A pluggable optical module needs an outer skin that shields it and grounds it to its metal cage. Sizes in mm, x back from the cage stop.

- Frame inside: 13.13 x 8.08, ending at x 47.3. Each flank: forward-facing shoulder at x 4.2, foot 6.15 from the middle. The skin goes on from the rear and must lock.
- Frame's underside: open 4 wide round the latch and 11.7 wide from x 4.8, free 0.69 deep along the middle and 1.99 deep behind x 35. Its side walls are cut back on a slope, from nothing at x 34.6 to 4.3 deep at x 40.3, and at least as deep behind.
- Cage: 14 x 8.95 inside. Skin 13.55 ±0.25 x 8.55 ±0.15 apart from contacts, rear at x 47.5.
- Contacts near the mouth, top and sides; module insertion under 18 N.
- Underside, front: a latch 3.85 wide moves through it back to x 3.8. Ground fingers beside it, 4.8 to 5.7 from the middle ahead of x 3.4; from x 2.1 their inner edge slants in, to 3.85 at x 1.3 and ahead of it.
- Underside, x 8.3 to 34.3: a 10.5 wide, 0.06 thick label must not touch the cage.
- Rear underside: open from x 37.1, 11.9 wide.
- 500,000 a year.

Between frame and cage there is room only for sheet, so this is a sleeve of 0.2 mm stainless 304, rolled half hard for its springs and made in a progressive die. It closes in a 0.1 seam along the underside, with lips turned inward near the front.

The contacts are slit from the sleeve. Side leaves reach 14.55 over their crests, so a 14 mm cage presses each in by about 0.27. On top, six leaves stand 0.86 proud and press the underside onto the cage's floor.

Two ears folded across the rear stop the sleeve on the frame's end. Between the legs of each side leaf a 1.0 wide lance is staked inward against the shoulder, which stops it sliding back off.

The underside is cut out round the latch and fingers. A recess 0.1 deep sinks the label. At the rear opening the side edges are hemmed inward, which stiffens them, and two tabs bend in at its front edge, ending just short of x 37.1.

The part in FreeCAD (millimetres):

```python
"""Shell, lying on its back: x runs back from the cage stop, the top is at z 2 and the underside at z 10.6."""

import math

import FreeCAD as App
import Part
from FreeCAD import Vector

LENGTH, WIDTH, HEIGHT = 47.5, 13.65, 8.6
ROOF = 2.0
BELLY = ROOF + HEIGHT
SHELL_T, SHELL_R, SEAM, SLIT = 0.2, 0.3, 0.1, 0.25
SHELL_FRONT, SLEEVE_X, OPENING_X = 3.45, 5.9, 35.9
WALL_Y, FLAP_Z = (WIDTH - SHELL_T) / 2, BELLY - SHELL_T / 2
SLEEVE_LINE = [(0, ROOF + SHELL_T / 2), (WALL_Y, ROOF + SHELL_T / 2), (WALL_Y, FLAP_Z), (SEAM / 2, FLAP_Z)]
LOBES = [(4.25, SEAM / 2 + 2 * SHELL_T), (4.0, 2.15, 0.4), (1.65, 2.15, 0.4), (1.65, 3.9, 0.6), (2.25, 4.65, 0.6), (SHELL_FRONT, 4.65, 0.4)]
TAB_Y, TAB_R, TAB_CORNER = (2.0, 4.7), 0.4, 0.6
RECESS_X, RECESS_END, RECESS_Y, RECESS_DEPTH, RECESS_CORNER = 8.15, 34.6, 5.75, 0.1, 0.35
RECESS = [(RECESS_X, 0), (RECESS_X, RECESS_Y - RECESS_CORNER), (RECESS_X + RECESS_CORNER, RECESS_Y), (RECESS_END - RECESS_CORNER, RECESS_Y),
          (RECESS_END, RECESS_Y - RECESS_CORNER), (RECESS_END, TAB_Y[1])]  # its ends are sheared down half a thickness and stay shut
RECESS_LINE = [(RECESS_Y + 0.1, FLAP_Z), (RECESS_Y - 0.1, FLAP_Z), (RECESS_Y - 0.43, FLAP_Z - RECESS_DEPTH), (SEAM / 2, FLAP_Z - RECESS_DEPTH)]
LIP_X, LIP_Y = (LOBES[0][0], RECESS_X - SLIT), (SEAM + SHELL_T) / 2
LIP_LINE = [(1, FLAP_Z), (LIP_Y, FLAP_Z), (LIP_Y, BELLY - 0.8)]
TAB_LINE = [(OPENING_X - 0.2, 0), (36.4, 0), (37.0, -1.2)]
BEAD_X, BEAD_Y, BEAD_W = 35.05, (1.55, 3.95), 0.5
RIM = BELLY - 0.4
TAIL = [(44.1, RIM, 1.0), (45.0, BELLY - 2.4), (LENGTH - 2 * SHELL_T, BELLY - 5.3)]
HEM_X, HEM_DEPTH = (OPENING_X + SLIT, 40.3, 42.3), (0.7, 2.9)
EAR_X, EAR_Y, EAR_Z = LENGTH - SHELL_T / 2, 4.1, (ROOF + 0.9, ROOF + 2.7)
EAR_LINE = [(LENGTH - 1, WALL_Y), (EAR_X, WALL_Y), (EAR_X, EAR_Y)]
LEAF_LINE = [(SLEEVE_X, 0), (5.72, 0), (1.15, 0.47), (-0.8, 0.08)]  # 14.55 over the crests, to SFF-8432
LEAF_R, LEAF_Z, SIDE_LEAF_W = (0.4, 2.0), ROOF + 4.15, 7.0
TOP_ROOT, TOP_LEAF_W, TOP_LEAF_PITCH = 6.8, 12.0, 2.0
TOP_LEAF_LINE = [(TOP_ROOT, 0), (TOP_ROOT - 0.2, 0), (1.2, 0.9), (0.2, 0.69)]  # 4 to 9 N press the belly on the cage's floor
SIDE_SLITS = [(x0, x1, s * v - SLIT / 2, s * v + SLIT / 2) for x0, x1, v in [(-1, 0.8, 1.0), (0.1, 2.5, 2.4)] for s in (1, -1)]
TOP_SLITS = [(-1, TOP_ROOT - 0.5, i * TOP_LEAF_PITCH - SLIT / 2, i * TOP_LEAF_PITCH + SLIT / 2) for i in range(-2, 3)]
PANEL_X, PANEL_W, PANEL_OUT = (2.55, 5.45), 2.8, 0.045
PANEL_LINE = [*LEAF_LINE[:2], (5.28, PANEL_OUT), (PANEL_X[0], PANEL_OUT)]
LANCE_W, LANCE_R, LANCE_SLIT = 1.0, 0.4, 5.04
LOCK_X, NECK_Y = 4.2, 6.15  # the foot of the body's sloping shoulder, against which the lance is wedged
LANCE_LINE = [(3.0, PANEL_OUT), (3.25, PANEL_OUT), (LOCK_X + 0.055, NECK_Y + 0.08 - WALL_Y)]


def span(u0, u1, v0, v1, radius=0):
    """A rectangle between two corners."""
    return outline([(u0, v0, radius), (u1, v0, radius), (u1, v1, radius), (u0, v1, radius)])


def outline(points):
    """A closed outline; a third number rounds that corner."""
    corners = [Vector(p[0], p[1], 0) for p in points]
    path = []
    for i, p in enumerate(points):
        corner = corners[i]
        radius = p[2] if len(p) == 3 else 0
        if radius:
            back = (corners[i - 1] - corner).normalize()
            ahead = (corners[(i + 1) % len(corners)] - corner).normalize()
            half = back.getAngle(ahead) / 2
            reach = radius / math.tan(half)
            middle = corner + (back + ahead).normalize() * (radius / math.sin(half) - radius)
            path.append((corner + back * reach, middle, corner + ahead * reach))
        else:
            path.append((corner,))
    edges = []
    for a, b in zip(path, path[1:] + path[:1]):
        if len(a) == 3:
            edges.append(Part.Arc(*a).toShape())
        edges.append(Part.LineSegment(a[-1], b[0]).toShape())
    return Part.Face(Part.Wire(edges))


def strip(points, thickness, radius):
    """The section of a bent strip, from its middle line and the inside radius of all bends, or of each."""
    radii = radius if isinstance(radius, tuple) else [radius] * (len(points) - 2)
    line = [Vector(p[0], p[1], 0) for p in points]
    runs = [(b - a).normalize() for a, b in zip(line, line[1:])]
    left, right = [], []
    for p, d0, d1, r in zip(line, runs[:1] + runs, runs + runs[-1:], [None, *radii, None]):
        miter = Vector(-d0.y - d1.y, d0.x + d1.x, 0) * (thickness / 2 / (1 + d0.dot(d1)))
        turn = d0.cross(d1).z
        for flank, s in ((left, 1), (right, -1)):
            q = p + miter * s
            if r is None:
                flank.append((q.x, q.y))
            else:
                flank.append((q.x, q.y, r if s * turn > 0 else r + thickness))
    return outline(left + right[::-1])


def plan(face, z, height, y=0):
    """An x-y section, extruded up from z."""
    face.Placement = App.Placement(Vector(0, y, z), App.Rotation())
    return face.extrude(Vector(0, 0, height))


def side(face, y, width, z=0):
    """An x-z section, extruded from y toward -y."""
    face.Placement = App.Placement(Vector(0, y, z), App.Rotation(Vector(1, 0, 0), 90))
    return face.extrude(Vector(0, -width, 0))


def profile(face, x, length):
    """A y-z section, extruded back from x."""
    face.Placement = App.Placement(Vector(x, 0, 0), App.Rotation(Vector(1, 1, 1), 120))
    return face.extrude(Vector(length, 0, 0))


def leaf(line, radius, width, slits):
    """A spring leaf of the shell; z points out of the wall's middle plane."""
    part = side(strip(line, SHELL_T, radius), width / 2, width)
    for slit in slits:
        part = part.cut(plan(span(*slit), -1, 2))
    return part


t, y = SHELL_T, WIDTH / 2

# One half of the sleeve
shell = profile(strip(SLEEVE_LINE, t, SHELL_R), 0, LENGTH)
for cutout in [
    span(0, SLEEVE_X, 0, LEAF_Z + SIDE_LEAF_W / 2 + SLIT),  # relief beside the leaf
    outline([(OPENING_X, BELLY), (OPENING_X, RIM - 2 * t), (HEM_X[2] + SLIT, RIM - 2 * t), (HEM_X[2] + SLIT, RIM), *TAIL,
             (TAIL[2][0], 0), (LENGTH, 0), (LENGTH, BELLY)]),
]:
    shell = shell.cut(side(cutout, y, y))
shell = shell.cut(plan(span(0, TOP_ROOT, 0, TOP_LEAF_W / 2 + SLIT), 0, LEAF_Z))

# The belly: lobes beside the latch, the seam's lip, and the label recess that runs out into the rear tab
for cutout in [
    outline([(0, 0), (RECESS_X, 0), (RECESS_X, LOBES[0][1]), *LOBES, (SHELL_FRONT, y + 1), (0, y + 1)]),
    outline(RECESS + [(OPENING_X, TAB_Y[1]), (OPENING_X, 0)]),
    span(RECESS_END, OPENING_X, TAB_Y[1], TAB_Y[1] + SLIT),
]:
    shell = shell.cut(plan(cutout, BELLY - 1, 1))
lip = profile(strip(LIP_LINE, t, t), LIP_X[0], LIP_X[1] - LIP_X[0])
recess = profile(strip(RECESS_LINE, t, t), 0, LENGTH).common(
    plan(outline(RECESS + [(TAB_LINE[0][0], TAB_Y[1]), (TAB_LINE[0][0], 0)]), 0, BELLY)
)
tab = side(strip(TAB_LINE, t, TAB_R), TAB_Y[1], TAB_Y[1] - TAB_Y[0], FLAP_Z - RECESS_DEPTH)
tab_corners = [e for e in tab.Edges if e.BoundBox.XMin > TAB_LINE[2][0] - t and e.BoundBox.YLength < t]
tab = tab.makeFillet(TAB_CORNER, tab_corners)
shell = shell.fuse(lip).fuse(recess).fuse(tab)
bead = plan(span(BEAD_X - BEAD_W / 2, BEAD_X + BEAD_W / 2, *BEAD_Y, 0.2), BELLY - t, t)
bead = bead.makeChamfer(RECESS_DEPTH, [e for e in bead.Edges if e.BoundBox.ZMin > BELLY - 0.01])
shell = shell.fuse(bead).cut(bead.translated(Vector(0, 0, -t)))

# Hem inside the rear opening
hem_foot = RIM - 2 * HEM_DEPTH[1]
hem = profile(
    outline([(y - 4 * t, hem_foot), (y - 4 * t, RIM, 1.999 * t), (y, RIM, 1.999 * t), (y, hem_foot),
             (y - t, hem_foot), (y - t, RIM - t, 0.999 * t), (y - 3 * t, RIM - t, 0.999 * t), (y - 3 * t, hem_foot)]),
    HEM_X[0], HEM_X[2] - HEM_X[0],
).common(
    side(
        outline([(HEM_X[0], RIM), (HEM_X[0], RIM - HEM_DEPTH[0]), (HEM_X[1], RIM - HEM_DEPTH[1]),
                 (HEM_X[2], RIM - HEM_DEPTH[1]), (HEM_X[2], RIM)]),
        y, 4 * t,
    )
)
shell = shell.fuse(hem)

# Ear behind the body's end
ear = plan(strip(EAR_LINE, t, t), EAR_Z[0], EAR_Z[1] - EAR_Z[0])
shell = shell.fuse(ear)

# Side leaf, and between its legs the panel with the locking lance
side_leaf = leaf(LEAF_LINE, LEAF_R, SIDE_LEAF_W, SIDE_SLITS + [(PANEL_X[0] - SLIT, PANEL_X[1], -PANEL_W / 2 - SLIT, PANEL_W / 2 + SLIT)])
panel = leaf(PANEL_LINE, LANCE_R, PANEL_W, [(LANCE_LINE[0][0], LANCE_SLIT, -LANCE_W / 2 - SLIT, LANCE_W / 2 + SLIT)])
for part in (side_leaf, panel):
    shell = shell.fuse(part.rotated(Vector(0, 0, 0), Vector(1, 0, 0), -90).translated(Vector(0, WALL_Y, LEAF_Z)))
lance = plan(strip(LANCE_LINE, t, LANCE_R), LEAF_Z - LANCE_W / 2, LANCE_W, WALL_Y)
shell = shell.fuse(lance)

shell = shell.fuse(shell.mirror(Vector(0, 0, 0), Vector(0, 1, 0)))
top_leaf = leaf(TOP_LEAF_LINE, LEAF_R, TOP_LEAF_W, TOP_SLITS)
shell = shell.fuse(top_leaf.rotated(Vector(0, 0, 0), Vector(1, 0, 0), 180).translated(Vector(0, 0, ROOF + t / 2)))

result = shell.removeSplitter()
Part.show(result)
```
